- Closes the opening under a robot's base and carries the wiring board, so both come down together for service.
- Datum: centre of the opening, in the face that the lid closes against; x and y in that face.
- Opening Ø140 in a machined pad Ø174. A rebate 1.6 mm deep, out to Ø150, holds a 2 mm rubber gasket. Six M4 threads on a 79 mm radius, the first at 30°, run right through the pad into the base.
- Board: 104 × 64 mm, corners rounded to 3 mm, with M3 holes on 94 × 54 mm, held 7 mm off the lid on pressed standoffs (Ø4.2 seats), 10 mm long from the lid's underside.
- Battery holder: 57 × 17 mm, two M3 screws 66 mm apart.
- One pressed M4 earth stud with room for a lug.
- Dry room, wiped from below.
- 120 a year.

The gasket's rebate is in the mating pad, so the lid can be a plain flat disc: 5052-H32 sheet, 3 mm thick, Ø172, laser-cut. Closed metal to metal, it squeezes the 2 mm gasket to 1.6 mm, or 20%. The screws lie outside the gasket, and their threads open into the base, so it is the tightened screws that close these holes. In a dry room, against a wipe, they need no other seals, but none may be left out.

What hangs on the lid has to pass the Ø140 opening. The board is centred 9 mm below the middle, which puts its far corners 65 mm out, inside the 70 mm limit. That leaves a strip above it for the battery holder, at y 36, with 4.5 mm between the two. The earth stud goes on the other side, at y −55, 14 mm from the board's edge.

The holder's screws go into M3 threads in the sheet itself, where 3 mm gives six turns. The underside is painted after the stud and standoffs are pressed in. The top stays bare for the earth lug.

The model, in FreeCAD:

```python
"""Service lid, z up. Its underside is z = 0; the brief's datum, the face that it closes against, is z = 3."""

from math import cos, radians, sin

import FreeCAD as App
import Part
from FreeCAD import Vector

CLEARANCE = {2.5: 2.9, 3: 3.4, 4: 4.5, 5: 5.5, 6: 6.6, 8: 9}
LID_R = 86
LID_T = 3
LID_SCREW_R = 79
LID_EARTH_AT = (0, -55)
EARTH_STUD_D = 4
BOARD_AT = (0, -9)
BOARD_HOLES = [(x, y) for x in (-47, 47) for y in (-27, 27)]
STANDOFF_D = 4.2
HOLDER_AT = (0, 36)
HOLDER_SCREWS = [(-33, 0), (33, 0)]


def polar(radius, angle):
    return radius * cos(radians(angle)), radius * sin(radians(angle))


def circle_of(diameter, count, start=0):
    return [polar(diameter / 2, start + 360 * k / count) for k in range(count)]


def bore(x, y, diameter, depth):
    """A hole down from the top of the lid."""
    return Part.makeCylinder(diameter / 2, depth, Vector(x, y, LID_T - depth))


LID_SCREWS = circle_of(2 * LID_SCREW_R, 6, 30)
STANDOFFS = [(BOARD_AT[0] + x, BOARD_AT[1] + y) for x, y in BOARD_HOLES]
HOLDER_HOLES = [(HOLDER_AT[0] + x, HOLDER_AT[1] + y) for x, y in HOLDER_SCREWS]

lid = Part.makeCylinder(LID_R, LID_T)
for places, diameter in ((LID_SCREWS, CLEARANCE[4]), (STANDOFFS, STANDOFF_D), (HOLDER_HOLES, 3), ([LID_EARTH_AT], EARTH_STUD_D)):
    for x, y in places:
        lid = lid.cut(bore(x, y, diameter, LID_T))

result = lid
Part.show(result)
```
